A bought flush lock closes the front doors of a machine base. It comes without the piece that does the holding, and that piece is yours.

The lock's spindle ends in a 6 mm square, 4 mm long, beyond a round shoulder 11.9 mm across. An M4 button-head screw goes into its end. The spindle turns 90 degrees. When locked, the piece must reach behind a fixed upright bar, 40 mm wide, whose centre line is 59 mm from the spindle's axis. The bar's rear face is 1 mm in front of the spindle's shoulder. When unlocked, the piece must clear the bar completely.

Design for a 200 N pull on the locked door. It is used many times a day, indoors. We need 120 a year.

To hold safely, the tongue should reach the bar's centre line, 59 mm from the spindle, which puts 20 mm of it behind the bar. It extends 12 mm the other way and is 24 mm wide. Turned upright, its edge stands 47 mm from the bar's centre line, well clear of the bar's edge at 20 mm.

The pull bears on the near edge of the bar, 39 mm from the spindle, and gives 7,800 N·mm. The weakest section is at the square hole, where 17.8 mm of width remains. At 4 mm thick that makes 164 MPa; at 3 mm it would be 292 MPa, above the yield of S235.

Four millimetres also matches the length of the square, so the screw's head closes on the tongue through a washer. The 6.2 mm hole slides over the 6 mm square. The head alone would be too small: it is 7.6 mm across and laps the hole by only 0.7 mm a side. The pull pries the tongue off the square, about the far edge of the shoulder, and loads the head with 200 × 45 / 9.5 = 950 N. On the 2.1 mm² that it covers on that side, this would make about 450 MPa, well above the yield of S235. I therefore fit a steel washer under the head, 12 mm across and 1.6 mm thick, which covers ten times that area and brings the pressure down to about 45 MPa. I have the tongue laser cut, with 6 mm corner radii, then tumbled to take off sharp edges and zinc plated against damp. Zinc is too soft to stop wear, but the tongue turns 1 mm clear of the bar and touches it only when the door is pulled.

The model, in CadQuery:

```python
"""Latch tongue. Reaches behind the door post, to its middle. Zinc plated; its screw takes a 12 x 1.6 steel washer under the head"""

import cadquery as cq

WIDTH = 1720
FRAME_LOW = 112
TUBE_H = 60
OPEN_LOW = FRAME_LOW + TUBE_H
LONG_SPAN = WIDTH - 2 * TUBE_H
DOOR_TOP = 640
GAP = 3
TONGUE_T = 4
FRONT_DOOR = (LONG_SPAN / 2 - 1.5 * GAP, DOOR_TOP - OPEN_LOW - 2 * GAP)
LATCH_X = -340

FRONT_DOOR_X = (FRONT_DOOR[0] + GAP) / 2
REACH = round(FRONT_DOOR_X + LATCH_X)

tongue = (
    cq.Workplane("XY", origin=(-REACH, 0, 0))
    .box(REACH + 12, 24, TONGUE_T, centered=(False, True, False))
    .edges("|Z")
    .fillet(6)
    .cut(cq.Workplane("XY").rect(6.2, 6.2).extrude(TONGUE_T))
)

result = tongue
```
